Behind a 2.5 mm steel cabinet door, a sliding latch needs a flat running face, and its open-fronted case a seat. The datum is the key cylinder's axis on the door's inner face, with x toward the hinges. The door is cut out for the cylinder (16.5 mm round), for a finger window (24 wide, 20 high, centred on x = 4, y = -29, corners R2) and for the escutcheon's two 9.6 mm bosses (10.3 mm round) at x = 0, y = -68 and 24.5; all of these must pass. The cylinder's nut, 19.8 mm across, tightens against this piece. The case covers x = -12 to 12 and, with its ears, y = -75 to 31. The latch slides 5 mm along x, and its flat reaches x = 21.5 when drawn back. The door shuts on a jamb whose edge lies at x = -13.5. We need 4,000 a year.

A plate 1 mm thick gives one smooth face for both latch and case, and backs the door where its cut-outs lie close together. It is mild steel, pierced and blanked in a single stroke of a compound die, which keeps the holes true to each other and the plate flat. It is spot welded to the door and painted with it.

The holes repeat those of the door, so nothing steps out into the finger window or the cylinder's hole.

The outline follows the neighbours. Toward the jamb it runs to x = -12, flush with the case, whose wall on that side is 1.7 mm thick. An edge at x = -10 would stop 2 mm short, and that wall would find no seat and stand 1 mm off the door. When the door shuts, the plate clears the jamb by 1.5 mm, as the case does, and the web beside the cylinder's hole is 3.75 mm wide. Toward the hinges it runs to x = 26, 4.5 mm past the drawn-back latch, so the latch never runs off that edge. From y = -83 to 46 it extends beyond the case at both ends, with room for welds outside it.

CAD program (build123d, mm):

```python
"""Lock plate."""

from build123d import *

LOCK_PLATE_X, LOCK_PLATE_Y, LOCK_PLATE_T = (-12, 26), (-83, 46), 1  # flush with the case toward the jamb
EAR_Y = (-68, 24.5)
LOCK_BOSS_D = 9.6
PULL_X, PULL_Y, PULL_L, PULL_W, PULL_R = 4, -29, 20, 24, 2  # finger window
SHELL_D = 16


def span(size, middle=0):
    return middle - size / 2, middle + size / 2


def patch(xs, ys, radius=0):
    """A rectangle between two x and two y."""
    with BuildSketch() as sketch:
        with Locations((sum(xs) / 2, sum(ys) / 2)):
            Rectangle(abs(xs[1] - xs[0]), abs(ys[1] - ys[0]))
        if radius:
            fillet(sketch.vertices(), radius)
    return sketch.sketch


PULL_WINDOW = (span(PULL_W, PULL_X), span(PULL_L, PULL_Y), PULL_R)
SHELL_HOLE, BOSS_HOLE = SHELL_D + 0.5, LOCK_BOSS_D + 0.7


def lock_cutout():
    """Holes for the cylinder, the finger and the escutcheon's bosses."""
    with BuildSketch() as cutout:
        Circle(SHELL_HOLE / 2)
        add(patch(*PULL_WINDOW))
        with Locations(*[(0, y) for y in EAR_Y]):
            Circle(BOSS_HOLE / 2)
    return cutout.sketch


with BuildPart() as plate:
    with BuildSketch():
        add(patch(LOCK_PLATE_X, LOCK_PLATE_Y, 1))
        add(lock_cutout(), mode=Mode.SUBTRACT)
    extrude(amount=-LOCK_PLATE_T)

result = plate.part
```
